This bar makes the two sides of a rover's suspension move in opposition. It lies flat under the deck, turns about an upright pin at its middle, and swings ±5.3°. We build 200 a year for outdoor use.

Datum: the pin's axis, at the bar's underside. A push rod joins each end on an M5 screw, 117 mm to the side and 12 mm to the rear; the rods lie on top of the bar. A bush 11.04 mm across will be pressed into the middle.

The frame's sheet is 7.5 mm above the datum, and a plastic floor is 2 mm below it. A plastic wall stands 26 mm ahead of the axis, and 14.5 mm ahead from 61 mm outward on each side. Each rod pushes or pulls fore and aft with up to 100 N.

The load lies in the plane of the bar, so a plate lying flat is already stiff where it matters. I cut it from 5 mm 5052, which gives the bush a 5 mm seat and leaves 2.5 mm under the frame.

The hub has a 13 mm radius, which leaves 7.5 mm of metal round the seat. Straight flanks taper from it to ends of 7 mm radius round 5.2 mm holes. At the hub, beside the 11 mm hole, the stress is 100 x 117 / 521 mm³ = 22 MPa, far below what the alloy bears.

Laser cutting gives the outline without tooling. A laser-cut edge isn't true enough for a press fit, so the seat is drilled and reamed to 11 mm. Powder coat protects the rest.

CAD program (CadQuery, mm):

```python
"""Differential beam."""

import cadquery as cq
from math import asin, atan2, cos, degrees, hypot, radians, sin

PIVOT_Z = 151
BEAM_Y, BEAM_Z, BEAM_T = -87, 188.5, 5
LINK_X = 117
LINK_LENGTH = 75
CRANK = 44
BALL_W = 7
CRANK_Z = PIVOT_Z + CRANK
EYE_Z = BEAM_Z + BEAM_T + BALL_W / 2
LINK_RISE = degrees(asin((EYE_Z - CRANK_Z) / LINK_LENGTH))
EYE_Y = -LINK_LENGTH * cos(radians(LINK_RISE))
BEAM_HUB_R, BEAM_END_R = 13, 7
SIDES = (1, -1)
BUSH_OD = 11


def both_sides(spots):
    return [(s * x, y) for s in SIDES for x, y in spots]


def on_circle(centre, radius, angle):
    return centre[0] + radius * cos(angle), centre[1] + radius * sin(angle)


def flip(point):
    return -point[0], point[1]


BEAM_EYES = both_sides([(LINK_X, EYE_Y - BEAM_Y)])

# The arms' edges are tangent to the hub and to the round ends
eye = BEAM_EYES[0]
way, lean = atan2(eye[1], eye[0]), asin((BEAM_HUB_R - BEAM_END_R) / hypot(*eye))
upper, lower = way + radians(90) - lean, way - radians(90) + lean
notch = (0, BEAM_HUB_R / sin(upper))
end_top = on_circle(eye, BEAM_END_R, upper)
end_tip = on_circle(eye, BEAM_END_R, way)
end_bottom = on_circle(eye, BEAM_END_R, lower)
hub_side = on_circle((0, 0), BEAM_HUB_R, lower)

beam = (
    cq.Workplane("XY")
    .moveTo(*notch)
    .lineTo(*end_top)
    .threePointArc(end_tip, end_bottom)
    .lineTo(*hub_side)
    .threePointArc((0, -BEAM_HUB_R), flip(hub_side))
    .lineTo(*flip(end_bottom))
    .threePointArc(flip(end_tip), flip(end_top))
    .close()
    .extrude(BEAM_T)
    .faces(">Z")
    .workplane(origin=(0, 0, 0))
    .hole(BUSH_OD)
    .faces(">Z")
    .workplane(origin=(0, 0, 0))
    .pushPoints(BEAM_EYES)
    .hole(5.2)
)

result = beam
```
